This is the fixed foot of a welding robot, which turns ±165° above it. Measure from the turning axis and the pedestal's top face (z = 0), where four M16 threads lie on a 300 mm square. A reducer's Ø135 output sits at z = 30, held by six M14 screws from below at x, y = (0, ±44) and (±28, ±39). The turret's underside passes at z = 168, but its stop lug hangs down to z = 153 at radii of 170 to 192. At the robot's zero a Ø6 pin drops through the turret into the foot at x, y = (−159.3, 92). Two Ø20 cable bundles roll in loops round the reducer, out to a radius of 150. They come from a 228 × 140 connector panel at x = −250, centred at z = 76. Two stop buffers sit at x = −181, y = ±10, z = 158, facing sideways. A battery hatch, 62 × 98, is reached from the −y side, and the reducer is greased from outside. Loads are 1,029 N m about the axis and 1.5 kN m of tilt. Build 300 a year.

The cables need a room all round the reducer that opens upward and toward the panel. One sand core forms it, so the base is a ductile iron casting: a drum with walls of about 7.5 mm, with a box run out to the panel face at x = −250. The rim is milled at z = 162, which leaves 6 mm under the turret. The box stops at z = 150, 3 mm under the turret's lug.

The reducer sits on a central boss in a 5 mm deep pilot. The M14 heads bear 15 mm above the pedestal, so they stay 1 mm clear of it. At about 47 mm radius each screw must hold 1,029 / (6 × 0.047) = 3.6 kN by friction, which is easy for M14.

Only four corner pads touch the pedestal; the rest of the underside is 2 mm clear, so little is milled and the base cannot rock on its middle. Tilt is worst across a diagonal of the bolt square, where it pulls one bolt with 1,500 / (0.3 × √2) = 3.5 kN, and a rib stiffens each 20 mm lug. A cast shoulder at the rear carries the buffers. A drilled and milled way leads grease from the drum's side to the reducer's centre.

The model, in build123d:

```python
"""Base."""

import math
from collections import namedtuple
from build123d import *

X, Y, Z = Vector(1, 0, 0), Vector(0, 1, 0), Vector(0, 0, 1)
ORIGIN = (0, 0, 0)
Flat = namedtuple("Flat", "name axis at")  # a face right across the piece
Facing = namedtuple("Facing", "name axis path d height")  # a band d wide along a path on its floor
Seat = namedtuple("Seat", "name axis at d depth cored lead fit", defaults=(0, 0, False))  # a bore from its mouth; one with a lead-in is a fit too
Holes = namedtuple("Holes", "name axis points d depth kind", defaults=("drill",))  # drill, tap, tap through, ream or sink
BackFaces = namedtuple("BackFaces", "name axis at points d height")  # spot faces behind a wall, cut by a disc that goes in through the bore at "at"
Break = namedtuple("Break", "name axis edges")  # a chamfer along a run of lines and arcs; seen from the spindle, the metal lies on their right


def on(at, axis):
    """The plane at a point, square to an axis."""
    return Plane(origin=at, x_dir=Y if abs(axis.X) > 0.9 else X, z_dir=axis)


def ring(at, axis, count, circle, start=0):
    """The points of a bolt circle."""
    turns = [math.radians(start + 360 * k / count) for k in range(count)]
    return [on(at, axis).from_local_coords((circle / 2 * math.cos(a), circle / 2 * math.sin(a))) for a in turns]


def grid(at, axis, wide, high):
    """The four corners of a bolt rectangle."""
    return [on(at, axis).from_local_coords((u * wide / 2, v * high / 2)) for u, v in ((1, 1), (-1, 1), (-1, -1), (1, -1))]


def polar(radius, angle, z=0):
    return Vector(radius, 0, z).rotate(Axis.Z, angle)


PITCH = {3: 0.5, 4: 0.7, 5: 0.8, 6: 1, 8: 1.25, 10: 1, 14: 2, 16: 2, 32: 1.5}  # M10 is the fine thread of fittings, M32 a cable gland thread to EN 60423
CLEAR = {3: 3.4, 4: 4.5, 5: 5.5, 6: 6.6, 8: 9, 10: 11, 14: 15.5, 16: 18}
DRAFT = 1.5
STOCK = 3  # machining allowance of the castings
EDGE_BREAK, BREAK_OFFSET = 0.8, 1.5  # the chamfer on edges of castings and plates that a hand meets, and how far outside the edge the cutter's point runs
ZERO_PIN = 6


def buffer_threads(*seats):
    return [Holes("buffer thread", axis, [at], 4, 8.5, "tap") for at, axis in seats]


Cycloid = namedtuple("Cycloid", "flange thick circle screw spigot sunk output high back motor shank seal")
LARGE = Cycloid(190, 24, 175, 8, 160, 14, 135, 45, 30, 82, 40, 62)  # the reducer of J1, the turning axis
LARGE_OUTPUT = [(side * u, v) for side in (1, -1) for u, v in ((39, -28), (44, 0), (39, 28))]  # M14 in two rows
BASE_BOLTS, BASE_FOOT, LUG_T = 300, 340, 20
DRUM_R, DRUM_H, DRUM_TAPER, DRUM_ROOM_R, BASE_FLOOR, BASE_RELIEF = 168, 162, 3.5, 158, 20, 2
BOX_X, BOX_W, BOX_H, BOX_R = -250, 240, 150, 9
J1_OUTPUT_Z = 30
J1_CLIP_R, J1_CLIP_TURNS = 122, (135, 225)  # the welding lines and the arm harness each lie in a rolling loop round the reducer
PILOT_DEPTH = 5
PANEL_Z = 76
PANEL_SCREWS = [(BOX_X, y, PANEL_Z + z) for y in (-106, 0, 106) for z in (-63, 63)]
ANCHOR_HOLES = Holes("anchor holes", -Z, grid(ORIGIN, -Z, BASE_BOLTS, BASE_BOLTS), CLEAR[16], LUG_T + 4)
J1_OUTPUT_SINKS = Holes("reducer counterbores", -Z, [(v, u, 0) for u, v in LARGE_OUTPUT], 24, 15, "sink")
BASE_CLIP_Z = BASE_FLOOR + 3
EARTH_AT = (BOX_X + 18, -22, 36)
J1_STOP_R, J1_STOP_W, J1_STOP_Z = 181, 20, BOX_H + 8
J1_BUFFERS = [((-J1_STOP_R, side * J1_STOP_W / 2, J1_STOP_Z), Y * side) for side in (1, -1)]
J1_ZERO_R, J1_ZERO_TURN = 184, 150
J1_NIPPLE_AT, J1_GREASE_X = Vector(DRUM_R - STOCK, 0, (BASE_FLOOR + BASE_RELIEF) / 2), 58
HATCH_AT = Vector(-200, 2 - BOX_W / 2, 82)
HATCH_WINDOW = (40, 82)
HATCH_PITCH = (50, 84)
HATCH_SCREWS = grid(HATCH_AT, -Y, *HATCH_PITCH)
HATCH_CORNERS = grid(HATCH_AT + Y * 8, -Y, HATCH_WINDOW[0] - 20, HATCH_WINDOW[1] - 20)
BASE_DRAINS = Holes("drain holes", -Z, ring((0, 0, BASE_RELIEF), -Z, 4, 180, 45), 8, BASE_FLOOR)
BASE_DRILLING = [BASE_DRAINS, *buffer_threads(*J1_BUFFERS)]
BASE_CUTS = [
    *[Facing("foot pad", -Z, [(u * x, v * 140, 0) for x in (225, 105)], 80, STOCK + 1) for u in (1, -1) for v in (1, -1)],
    ANCHOR_HOLES,
    J1_OUTPUT_SINKS,
    Holes("reducer screw holes", -Z, J1_OUTPUT_SINKS.points, CLEAR[14], J1_OUTPUT_Z + 1),
    Holes("clip threads", -Z, [polar(J1_CLIP_R, turn) for turn in J1_CLIP_TURNS], 5, BASE_CLIP_Z, "tap through"),
    Facing("rim", Z, [(0, 0, DRUM_H)], 2 * DRUM_R, STOCK + 1),
    Facing("reducer boss", Z, [(0, 0, J1_OUTPUT_Z + PILOT_DEPTH)], 156, STOCK + 1),
    Seat("reducer pilot", Z, (0, 0, J1_OUTPUT_Z + PILOT_DEPTH), LARGE.output, PILOT_DEPTH, 0, 0.8),
    Facing("grease channel", Z, [(x, 0, J1_OUTPUT_Z - 3) for x in (0, J1_GREASE_X)], 10, 4),
    Holes("grease riser", Z, [(J1_GREASE_X, 0, J1_OUTPUT_Z)], 8, J1_OUTPUT_Z - J1_NIPPLE_AT.Z + 2),
    Holes("zero pin hole", Z, [polar(J1_ZERO_R, J1_ZERO_TURN, BOX_H)], ZERO_PIN, 8, "ream"),
    Flat("panel face", -X, (BOX_X, 0, 0)),
    Holes("panel threads", -X, PANEL_SCREWS, 5, 10, "tap"),
    Holes("earth seat", -X, [Vector(EARTH_AT) - X * STOCK], 14, STOCK, "sink"),
    Holes("earth thread", -X, [EARTH_AT], 5, 10, "tap"),
    Holes("nipple seat", X, [J1_NIPPLE_AT + X * STOCK], 14, STOCK, "sink"),
    Holes("grease way", X, [J1_NIPPLE_AT], 9, J1_NIPPLE_AT.X - J1_GREASE_X - 1),
    Holes("nipple thread", X, [J1_NIPPLE_AT], 10, 9, "tap"),
    Facing("hatch face", -Y, [HATCH_AT + Z * 110, HATCH_AT - Z * 28], 80, 6),
    Facing("hatch window", -Y, [*HATCH_CORNERS, HATCH_CORNERS[0], HATCH_CORNERS[2]], 20, 9),
    Holes("hatch threads", -Y, HATCH_SCREWS, 4, 6, "tap through"),
]


def corner_arcs(corners, inset=0):
    """Start, middle and end of each rounded corner (x, y, radius) of a counter-clockwise outline, moved inward by inset."""
    arcs = []
    for before, here, after in zip(corners[-1:] + corners[:-1], corners, corners[1:] + corners[:1]):
        at = Vector(*here[:2])
        into, out = (at - Vector(*before[:2])).normalized(), (Vector(*after[:2]) - at).normalized()
        turn = math.atan2(into.cross(out).Z, into.dot(out))
        inward, side = Z.cross(into + out).normalized(), math.copysign(1, turn)
        at += inward * (inset / math.cos(turn / 2))
        radius = max(here[2] - side * inset, 1) if len(here) > 2 else 0
        run = radius * math.tan(abs(turn) / 2)
        arcs.append((at - into * run, at + inward * (side * radius * (1 / math.cos(turn / 2) - 1)), at + out * run))
    return arcs


def outline_edges(corners, inset=0):
    arcs, edges = corner_arcs(corners, inset), []
    for (start, middle, end), following in zip(arcs, arcs[1:] + arcs[:1]):
        if (end - start).length > 1e-6:
            edges.append(Edge.make_three_point_arc(start, middle, end))
        if (following[0] - end).length > 1e-6:
            edges.append(Edge.make_line(end, following[0]))
    return edges


def outline(corners, inset=0):
    return Face(Wire(outline_edges(corners, inset)))


def prism(corners, plane, start, end, inset=0, draft=DRAFT):
    """An outline raised from start to end along the plane's normal; it narrows toward the end by its draft."""
    if not draft:
        return Solid.extrude(plane.offset(start) * outline(corners, inset), plane.z_dir * (end - start))
    return stepped(corners, plane, [(start, inset), (end, inset + abs(end - start) * math.tan(math.radians(draft)))])


def stepped(corners, plane, levels):
    """An outline raised through levels (height, inset)."""
    return Solid.make_loft([plane.offset(height) * outline(corners, inset).outer_wire() for height, inset in levels], ruled=True)


def oblong(x0, x1, y0, y1, radius=None):
    return [(x, y, radius) if radius else (x, y) for x, y in ((x0, y0), (x1, y0), (x1, y1), (x0, y1))]


def turned(profile, plane=Plane.XY):
    """A half section (radius, height) revolved about the plane's normal."""
    return plane * Solid.revolve(Plane.XZ * outline(profile), 360, Axis.Z)


def rod(at, axis, d, length):
    return Solid.make_cylinder(d / 2, length, on(at, axis))


def drilled_depth(holes):
    """How deep the full diameter of the drill goes."""
    return holes.depth + {"tap": 2 * PITCH.get(holes.d, 0), "tap through": 4 * PITCH.get(holes.d, 0), "ream": 1}.get(holes.kind, 0)


def drill_size(holes):
    return round(holes.d - (PITCH[holes.d] if "tap" in holes.kind else 0.2 if holes.kind == "ream" else 0) + 1e-6, 1)


def hole_section(holes):
    r, core, deep = holes.d / 2, drill_size(holes) / 2, drilled_depth(holes)
    wide = holes.depth + (2 * PITCH[holes.d] if holes.kind == "tap through" else 0)
    point = 0 if holes.kind == "sink" else core * math.tan(math.radians(20))
    return [(0, 0), (r, 0), *([(r, -wide), (core, -wide)] if deep > wide else []), (core, -deep), (0, -deep - point)]


def rim_break(name, axis, at, radius, start=0, end=360, inside=False):
    """Breaks the rim of a round face or, inside, of a hole, between two angles."""
    return Break(name, axis, [Edge.make_circle(radius, on(at, axis if inside else -axis), start, end)])


def arc_axis(edge):
    """The axis that an arc turns about, right-handed."""
    return Axis(edge.arc_center, (edge @ 0 - edge.arc_center).cross(edge % 0))


def chips(cut):
    """What a chamfer takes off each edge, and where it runs out at the ends of an open run."""
    deep = EDGE_BREAK + BREAK_OFFSET
    cutter = lambda edge, t: Plane(origin=edge @ t + cut.axis.cross(edge % t) * BREAK_OFFSET, x_dir=cut.axis, z_dir=edge % t)
    wedge = lambda edge, t: cutter(edge, t) * outline([(-deep, 0), (1, 0), (1, deep + 1)])
    taken = [Solid.extrude(wedge(edge, 0), edge @ 1 - edge @ 0) if edge.geom_type == GeomType.LINE else
             Solid.revolve(wedge(edge, 0), math.degrees(edge.length / edge.radius), arc_axis(edge)) for edge in cut.edges]
    if not Wire(cut.edges).is_closed:
        taken += [Solid.revolve(wedge(edge, t), 90, Axis(cutter(edge, t).origin, cut.axis * side)) for edge, t, side in ((cut.edges[0], 0, -1), (cut.edges[-1], 1, 1))]
    return taken


def machine(cuts):
    """Takes the machined features out of the part that is being built."""
    for cut in cuts:
        if isinstance(cut, Flat):
            split(bisect_by=on(cut.at, cut.axis), keep=Keep.BOTTOM)
        elif isinstance(cut, Seat):
            r, lead = cut.d / 2, cut.lead
            mouth = [(r + lead, 0), (r, -lead)] if lead else [(r, 0)]
            add(turned([(0, 0), *mouth, (r, -cut.depth), (0, -cut.depth)], on(cut.at, cut.axis)), mode=Mode.SUBTRACT)
        elif isinstance(cut, BackFaces):
            add([rod(p, -cut.axis, cut.d, cut.height) for p in cut.points], mode=Mode.SUBTRACT)
        elif isinstance(cut, Break):
            add(chips(cut), mode=Mode.SUBTRACT)
        elif isinstance(cut, Holes):
            add([turned(hole_section(cut), on(p, cut.axis)) for p in cut.points], mode=Mode.SUBTRACT)
        else:
            floor = on(cut.path[0], cut.axis)
            path = [floor.to_local_coords(Vector(p)) for p in cut.path]
            with BuildSketch(floor, mode=Mode.PRIVATE) as band:
                Circle(cut.d / 2)
                for a, b in zip(path, path[1:]):
                    SlotCenterPoint((a + b) / 2, b, cut.d)
            extrude(band.sketch, cut.height, dir=cut.axis, mode=Mode.SUBTRACT)


def base_body():
    corner, waist = BASE_FOOT / 2, BASE_FOOT / 2 - 20
    lug = [(waist, 100, 10), (corner, 112, 10), (corner, corner, 14), (112, corner, 10), (100, waist, 10)]
    foot = [(*tuple(Vector(x, y).rotate(Axis.Z, 90 * k))[:2], r) for k in range(4) for x, y, r in lug]
    box = prism(oblong(BOX_X - STOCK - 2.5, -90, -BOX_W / 2 - 2, BOX_W / 2 + 2), Plane.XY, BASE_RELIEF, BOX_H)
    rib = Solid.make_loft([Plane.XY.offset(LUG_T - 2) * outline(oblong(112, 124, 100, corner - 5, 3)).outer_wire(),
                           Plane.XY.offset(80) * outline(oblong(114, 122, 100, 116, 3)).outer_wire()], ruled=True)
    with BuildPart() as base:
        add(turned([(0, BASE_RELIEF), (DRUM_R, BASE_RELIEF), (DRUM_R - DRUM_TAPER, DRUM_H + STOCK), (0, DRUM_H + STOCK)]))
        add(prism(foot, Plane.XY, BASE_RELIEF, LUG_T))
        with PolarLocations(0, 4):
            add(prism(oblong(113, corner - 1, 113, corner - 1, 13), Plane.XY, BASE_RELIEF, -STOCK, draft=10))
        add(box.fillet(BOX_R, box.edges().group_by(Axis.Z)[-1].filter_by(Axis.X)))
        add(prism(oblong(-J1_STOP_R - 12, 7 - DRUM_R, -J1_STOP_W / 2, J1_STOP_W / 2), Plane.XY, BOX_H - 1, DRUM_H + STOCK, -0.03, 1))  # shoulder between the J1 buffers
        for turn in range(0, 360, 90):
            add(rib.rotate(Axis.Z, turn) if turn % 180 == 0 else rib.mirror(Plane.YZ).rotate(Axis.Z, turn - 90))
    return base.part


def base_room():
    boss = J1_OUTPUT_Z + PILOT_DEPTH + STOCK
    with BuildPart() as room:
        add(turned([(0, boss), (73, boss, 2), (76, BASE_FLOOR, 6), (DRUM_ROOM_R + 2, BASE_FLOOR, 6), (DRUM_ROOM_R - 2, DRUM_H + 45), (0, DRUM_H + 45)]))
        add(prism(oblong(-BOX_W / 2 + 8, BOX_W / 2 - 8, BASE_FLOOR + 1, BOX_H - 8, 6), Plane.YZ, BOX_X + 15, -100, draft=0))
        window = prism(oblong(-BOX_W / 2 + 15, BOX_W / 2 - 15, BASE_FLOOR + 2, BOX_H - 18, 12), Plane.YZ, BOX_X - 10, BOX_X + 20, draft=0)
        add(window)
        for turn in J1_CLIP_TURNS:
            add(turned([(0, -8), (10, -8), (8, 0), (0, 0)], on(polar(J1_CLIP_R, turn, BASE_CLIP_Z), Z)), mode=Mode.SUBTRACT)
        add(turned([(0, 0), (12, 0), (9, 15), (0, 15)], on(polar(J1_ZERO_R, J1_ZERO_TURN, BOX_H), -Z)), mode=Mode.SUBTRACT)
        x, y, z = EARTH_AT
        add(prism(oblong(x - 2, x + 15, y - 10, y + 10, 3), Plane.XY, BASE_FLOOR, z + 9), mode=Mode.SUBTRACT)  # earth lug
    return room.part


def base_breaks():
    foot = BOX_W / 2 + 2
    top = foot - (BOX_H - BASE_RELIEF) * math.tan(math.radians(DRAFT))
    face = [(-foot, BASE_RELIEF), (foot, BASE_RELIEF), (top, BOX_H, BOX_R), (-top, BOX_H, BOX_R)]
    return [rim_break("rim", Z, (0, 0, DRUM_H), DRUM_R - DRUM_TAPER, -173, 173),
            rim_break("pin hole", Z, polar(J1_ZERO_R, J1_ZERO_TURN, BOX_H), ZERO_PIN / 2, inside=True),
            Break("panel face", -X, [Plane.YZ.offset(BOX_X) * edge for edge in outline_edges(face)])]


with BuildPart() as base:
    add(base_body())
    add(base_room(), mode=Mode.SUBTRACT)
    machine(BASE_DRILLING + BASE_CUTS + base_breaks())

result = base.part
```
